Please design the axle for a guide wheel in a vacuum valve; we use 1,200 a year.

It is fixed in a 6 mm through hole in a stainless plate 12 mm thick. Round the hole the plate has a spot face, 12 mm across and 0.5 mm deep, which leaves 11.5 mm. Take the spot face as datum. The wheel is a 626 ball bearing (bore 6, outside 19, width 6 mm), with a 2 mm plastic washer on each side. The middle of the bearing must lie 6 mm from the datum, to match its track. Bearing and washers go on after the pin is in place, and have to come off again for service.

The wheel pushes sideways with up to 153 N. The pin must not work loose through repeated bakes at 150 °C, and nothing may stand proud of the plate's far side.

The stack of washer, bearing and washer is 10 mm long. To bring its middle to 6 mm it has to start 1 mm off the spot face, so the pin has a collar 1 mm high and 9 mm across. The collar also sets the depth when the pin is pressed in.

The press seat is 6.03 mm in diameter and 11.5 mm long, flush with the far side. There it gets a tack weld, so a bake can't loosen it; 304 welds readily to the plate. The 5.99 mm journal is a push fit for the bearing. Beyond the stack, with 0.1 mm of play, a groove of 5 mm diameter takes a DIN 6799 clip that comes off by hand tool.

The wheel's 153 N acts 6 mm from the spot face and bends the pin to about 43 MPa, far below yield. All of it is turned in one chucking from bar.

The part in build123d (millimetres):

```python
"""Wheel pin."""

from build123d import *

CARRIER_T = 12
SPOT_DEPTH = 0.5
WHEEL, WHEEL_CLIP = (6, 19, 6), (5, 11, 0.7)  # bearing 626, DIN 6799 size 5
WHEEL_SEAT, WHEEL_COLLAR = (6, CARRIER_T - SPOT_DEPTH), (9, 1)
GUIDE_T = 2
WHEEL_SET = WHEEL[2] + 2 * GUIDE_T
CLIP_GAP, CLIP_GROOVE, CLIP_END = 0.1, 0.75, 1.35
PRESS = {6: 0.03, 12: 0.05}  # interference by diameter
SEAT_FIT = 0.01


def pressed(d):
    return d + PRESS[d]


def disc(d, z0, z1, mode=Mode.ADD):
    """Feature: a round boss or bore between two levels, at the current places."""
    with Locations((0, 0, (z0 + z1) / 2)):
        Cylinder(d / 2, abs(z1 - z0), mode=mode)


def rim(part, d, *levels):
    """The round edges of one diameter at the given levels."""
    return [e for e in part.edges().filter_by(GeomType.CIRCLE)
            if abs(e.radius - d / 2) < 1e-3 and any(abs(e.arc_center.Z - z) < 1e-3 for z in levels)]


seat = WHEEL_SEAT
collar = WHEEL_COLLAR
bearing = (*WHEEL[:2], WHEEL_SET)
clip = WHEEL_CLIP

groove = collar[1] + bearing[2] + CLIP_GAP
with BuildPart() as p:
    disc(pressed(seat[0]), -seat[1], 0)
    chamfer(rim(p, pressed(seat[0]), -seat[1]), 0.4)
    disc(collar[0], 0, collar[1])
    disc(bearing[0] - SEAT_FIT, 0, groove)
    disc(clip[0], 0, groove + CLIP_GROOVE)
    disc(bearing[0] - SEAT_FIT, groove + CLIP_GROOVE, groove + CLIP_GROOVE + CLIP_END)

result = p.part
```
